Centre of the lower rotor on a coaxial toy helicopter. Datum: the axis about which the blades feather, z = 0; sizes in mm.
- Drive tube: steel, 2.0 across, comes from below and ends at z = 4.5. A flat, 0.9 from its axis, runs down its top 2.4. The joint is permanent.
- Upper rotor's shaft: 1.2 across, goes on up through the hub, turns the other way and needs its bearing here, near the top.
- Blade holder: feathers by 10.5 degrees each way in two beds, 1.6 wide, from 3.3 to 4.9 out from the mast.
- Stabiliser bar: tilts at z = 9.5, 45 degrees ahead of the blades; the rotor turns anticlockwise from above. Two 1.0 pins in its eye point inward and end 0.9 from the mast. The eye is 4.4 wide, and at 15 degrees of tilt it stops on a round of 3.1.
- A loose sleeve starts at z = 12.55.
- Torque 7.2 mNm if blocked; in a fall, 18 N sideways from the inner shaft.
- 200,000 a year.

Four neighbours meet on one slim stem, so I mould it whole in nylon, which stretches over the tube without splitting and runs well on steel.

The lower bore is 1.94 mm, 0.06 mm tight on the tube, and ends in a D shape that takes the flat. A 3.8 mm collar backs it up to z = 1. Above that the stem is 3.1 mm, as the bar's stop asks.

The inner shaft bears only in the top 2 mm, bored to 1.3 mm; below, the hole is wider and stays clear. In a fall, 18 N at its top edge act 8 mm above the tube's end: 18 × 8 / 2.7 = 53 MPa, about where damp nylon yields. This is the hub's limit.

The blade holder turns on two 1.4 mm trunnions that reach 4.6 mm out, on 2 mm roots. A cross boss, 4.2 mm long, fills the bar's eye with 0.1 mm to spare on each side. Its 1.1 mm hole lets the pins turn.

CAD program (FreeCAD, mm):

```python
"""Lower hub."""

import math
import FreeCAD as App
import Part
from FreeCAD import Vector

DRAFT = 0.7
LEAD = 0.3
NYLON_TIGHT = 0.06
AXLE_BORE = 1.1
OUTER_D = 2
OUTER_TOP = 73
INNER_BORE = 1.3
OUTER_FLAT = 0.9
OUTER_FLAT_L = 2.4
POINT = 0.15
LOWER_Z = 68.5
BAR_RISE = 9.5
HUB_D = 3.1
HUB_FOOT = 3.6
HUB_COLLAR = 3.8
LOWER_HUB_TOP = 12.5
BAR_LEAD = 45
EYE_HALF = 2.2
HOLDER_WINDOW = (6.6, 5.2)
HOLDER_PIN = 1.4
HOLDER_PIN_R = 4.6
sin, cos, tan = (lambda a, f=f: f(math.radians(a)) for f in (math.sin, math.cos, math.tan))


def rod(start, end, d, d_end=None):
    """A cylinder or cone between two points."""
    start = Vector(start)
    way = Vector(end) - start
    if d_end is None:
        return Part.makeCylinder(d / 2, way.Length, start, way)
    return Part.makeCone(d / 2, d_end / 2, way.Length, start, way)


def post(start, end, d):
    """A drafted pin or boss, d across at its free end."""
    return rod(start, end, d + 2 * tan(DRAFT) * (Vector(end) - Vector(start)).Length, d)


def block(x, y, z):
    return Part.makeBox(x[1] - x[0], y[1] - y[0], z[1] - z[0], Vector(x[0], y[0], z[0]))


MAST = (0, 0)


def lead_in(at, z, d, way, lead=LEAD):
    """The cone at the mouth of an upright hole that runs up (1) or down (-1) from z."""
    return rod((*at, z), (*at, z + way * lead), d + 2 * lead, d)


def flat(at, z0, z1):
    """What a flat, facing +x, takes off a shaft or leaves standing in a bore."""
    return block((at, 2), (-2, 2), (z0, z1))


def trunnions(z, heading, d, reach):
    """Two opposite pins with round ends."""
    r = d / 2
    straight = reach - r
    a, b = Vector(-reach, 0, 0), Vector(reach, 0, 0)
    c, e = Vector(straight, r, 0), Vector(-straight, r, 0)
    profile = Part.Wire([
        Part.LineSegment(a, b).toShape(),
        Part.Arc(b, Vector(straight + r * cos(45), r * sin(45), 0), c).toShape(),
        Part.LineSegment(c, e).toShape(),
        Part.Arc(e, Vector(-straight - r * cos(45), r * sin(45), 0), a).toShape(),
    ])
    pins = Part.Face(profile).revolve(Vector(0, 0, 0), Vector(1, 0, 0), 360)
    pins.Placement = App.Placement(Vector(0, 0, z), App.Rotation(Vector(0, 0, 1), heading))
    return pins


def hub_body(hand, top, collar_h):
    """x runs along the bar; the holder's trunnions lie askew, and the bar's pins turn in the cross hole."""
    foot = Vector(0, 0, -HUB_FOOT)
    hub = Part.makeCylinder(HUB_D / 2, HUB_FOOT + top, foot)
    hub = hub.fuse(Part.makeCylinder(HUB_COLLAR / 2, collar_h, foot)).removeSplitter()
    hub = hub.makeFillet(0.3, [e for e in hub.Edges if abs(e.CenterOfMass.z - top) < 1e-4])
    hub = hub.fuse(trunnions(0, -hand * BAR_LEAD, HOLDER_PIN, HOLDER_PIN_R))
    span, shoulder = Vector(cos(BAR_LEAD), -hand * sin(BAR_LEAD), 0), HOLDER_WINDOW[0] / 2 - 0.3
    hub = hub.fuse(rod(span * -shoulder, span * shoulder, HOLDER_PIN + 0.6))
    for way in (1, -1):
        hub = hub.fuse(rod(span * (way * shoulder), span * (way * (shoulder + 0.35)), HOLDER_PIN + 0.6, HOLDER_PIN - 0.1))
    cheek = EYE_HALF - 0.1
    hub = hub.fuse(rod((0, -cheek, BAR_RISE), (0, cheek, BAR_RISE), AXLE_BORE + 1.2)).removeSplitter()
    hub = hub.cut(rod((0, -cheek, BAR_RISE), (0, cheek, BAR_RISE), AXLE_BORE))
    for way in (1, -1):
        hub = hub.cut(rod((0, way * cheek, BAR_RISE), (0, way * (cheek - POINT), BAR_RISE), AXLE_BORE + 2 * POINT, AXLE_BORE))
    return hub.removeSplitter()


def lower_hub_bore():
    """The outer shaft's D-shaped seat, and above it the inner shaft's bearing."""
    seat = OUTER_TOP - LOWER_Z
    return [
        rod((0, 0, -HUB_FOOT), (0, 0, seat), OUTER_D - NYLON_TIGHT).cut(flat(OUTER_FLAT, seat - OUTER_FLAT_L + 0.1, seat + 1)),
        lead_in(MAST, -HUB_FOOT, OUTER_D - NYLON_TIGHT, 1),
        post((0, 0, seat), (0, 0, LOWER_HUB_TOP - 2), INNER_BORE + 0.15),
        rod((0, 0, seat), (0, 0, LOWER_HUB_TOP), INNER_BORE),
    ]


def make_lower_hub():
    hub = hub_body(1, LOWER_HUB_TOP, HUB_FOOT + 1)
    for tool in lower_hub_bore():
        hub = hub.cut(tool)
    return hub.removeSplitter()


result = make_lower_hub()
Part.show(result)
```
